- Job: the only control on a toy robot's face. A child presses it, and it works a switch on the board behind.
- Datum: head centre; y back, z up, x = 0 in the middle.
- Face window: a 1.4 mm shell, outer radius 55 mm about y = 17. Its opening is 10.1 mm wide at the top (z = 18.15) and 8.5 mm at the foot (z = 10.95), with round lower corners.
- Switch: knob's top at y = -27.6, at z = 14; 3.5 mm across, 0.25 mm travel, 1.6 N.
- A plate between them, y = -29.3 to -28, has a 3.2 mm hole at z = 14.
- It must not come out through the window, and tolerances must never hold the switch down.
- Fitted from behind, with no fastener. 100,000 a year.

The danger is a button that keeps the switch pressed when the parts come out a little thick. So the flange that holds it captive, 0.9 mm wider all round than the face, lies 0.35 mm behind the window's shell. It can float forward by that much, more than the switch's whole travel.

A round stem reaches back to y = -27.6 and just touches the knob. It tapers from 3 mm to 2.7 mm and runs through the plate's 3.2 mm hole, which guides it.

The face follows the window's sphere and stands 0.1 mm proud, enough to feel. It leaves 0.15 mm of play all round. The trapezoid shape keeps it from turning.

Flange, face and stem are one ABS injection moulding, without a spring, since the switch has its own. The mould parts around the flange and is gated there, where the window hides the mark.

The part in CadQuery (millimetres):

```python
"""Button. Its flange lies behind the visor, its stem on the switch."""

import cadquery as cq

DRAFT = 1.0
FACE_Y, VISOR_R, VISOR_T = 17, 55, 1.4  # centre and radius of the visor's sphere
BUTTON_TOP, BUTTON_FOOT, BUTTON_TOP_W, BUTTON_FOOT_W, BUTTON_Z = 18, 11.1, 9.8, 8.2, 14
BOARD_Y = -21.4
BOARD_T = 1.2
SWITCH_H = 5
BUTTON_FLOAT = 0.35  # behind the visor, so that no tolerance holds the switch down

BOARD_FRONT = BOARD_Y - BOARD_T


def face_ball(radius):
    return cq.Workplane("XY", origin=(0, FACE_Y, 0)).sphere(radius)


def button_outline(more):
    top, foot = BUTTON_TOP_W / 2 + more, BUTTON_FOOT_W / 2 + more
    points = [(-top, BUTTON_TOP + more), (-foot, BUTTON_FOOT - more), (foot, BUTTON_FOOT - more), (top, BUTTON_TOP + more)]
    return cq.Sketch().polygon(points + points[:1]).vertices("<Y").fillet(2 + more).reset()


back = VISOR_R - VISOR_T - BUTTON_FLOAT
flange = (
    cq.Workplane("XZ", origin=(0, -25, 0))
    .placeSketch(button_outline(0.9))
    .extrude(16)
    .intersect(face_ball(back))
)
stem = (
    cq.Workplane("ZX", origin=(0, -35, BUTTON_Z))
    .circle(3 / 2)
    .extrude(BOARD_FRONT - SWITCH_H + 35, taper=DRAFT)
)
button = (
    cq.Workplane("XZ", origin=(0, -25, 0))
    .placeSketch(button_outline(0))
    .extrude(16)
    .intersect(face_ball(VISOR_R + 0.1))
    .union(flange)
    .cut(face_ball(back - 1))
    .union(stem)
)

result = button
```
